- The upper arm of a saw swings 11 degrees on this pivot and must have no end float, or the blade wanders sideways.
- Datum: the mid-plane between two housing plates, each 5 thick, inner faces 21 from it.
- Near plate: 12 mm reamed hole. Far plate: 20 mm reamed hole; the pivot goes in from this side.
- Arm: 40 wide, 12 mm reamed holes, with a 1 mm shim ring, 12 × 18, at each side.
- An M8 bolt runs through everything. Under its head, outside the far plate, a disc spring of 16 mm outside diameter presses with 800 N.
- Radial load up to 1.3 kN, from the blade's pull and the stop behind the pivot.
- 2,000 a year.

End float goes if the pivot itself can push the arm over. I give it a head that slides in the far plate's bore: the disc spring presses the head, and the head presses shims and arm against the near plate.

The head is 19.97 mm across and 5.5 mm long. It stands 0.5 mm proud of the 5 mm plate. The 16 mm spring lies wholly within its face, so the spring bears on the head and not on the plate. The shank is 11.97 mm and 46 mm long. It ends 1 mm inside the near plate's outer face, so the nut's washer cannot bottom on it.

An 8.2 mm bore takes the bolt and leaves 60 mm² of section, or 52 mm² in the grinding groove beside the head. In double shear that is at most 1,300/2/52 = 12.5 MPa.

Wear matters more than strength, so it is bearing steel, turned with stock, hardened, and ground on shank and head. Both ends have a 0.4 mm chamfer, but only the shank's helps entry. The head goes into its bore shoulder first, with 0.03 mm to spare, and a sharp edge would catch there. So that edge has a 0.4 mm chamfer too, which still leaves a 19.17 mm face for the 18 mm shim.

The corner between shank and head has a relief for the grinding wheel. The shim has only 0.015 mm of room round the shank and would otherwise ride on the radius that the wheel leaves. The relief is a groove 1 mm wide and 0.2 mm deep below the ground size, turned before hardening. It is no wider than the shim is thick, so the arm still bears on the full shank. The shim can sit 0.2 mm off centre there, and still lies wholly on the head's face.

The model, in CadQuery:

```python
"""Spindle. The arm's pivot. Its head slides in the far plate, and a disc spring presses it, the arm and both shims against the near plate. z = 0 is the head's outer face, 26.5 mm from the mid-plane on the far side, and z points to the near plate."""

import cadquery as cq

PLATE_T, INSIDE = 5, 21  # the plates stand INSIDE to each side
PROUD = 0.5
SPINDLE_HEAD_D = 20
SPINDLE_D = 12
RELIEF_W, RELIEF_DEPTH = 1, 0.2  # the grinding wheel's groove beside the head, no wider than the shim that covers it
SPINDLE_STEPS = [(SPINDLE_D - 0.03, 2 * INSIDE + PLATE_T - 1), (SPINDLE_HEAD_D - 0.03, PLATE_T + PROUD)]  # shank and head: diameter, length

(shank_d, shank_l), (head_d, head_l) = SPINDLE_STEPS
spindle = (
    cq.Workplane("XY")
    .circle(head_d / 2)
    .extrude(head_l)
    .faces("<Z or >Z")
    .edges()
    .chamfer(0.4)  # the shoulder's edge enters the far plate first
    .faces(">Z")
    .workplane()
    .circle(shank_d / 2 - RELIEF_DEPTH)
    .extrude(RELIEF_W)
    .faces(">Z")
    .workplane()
    .circle(shank_d / 2)
    .extrude(shank_l - RELIEF_W)
    .faces(">Z")
    .edges()
    .chamfer(0.4)
    .faces(">Z")
    .workplane()
    .hole(2 * 4.1)
)

result = spindle
```
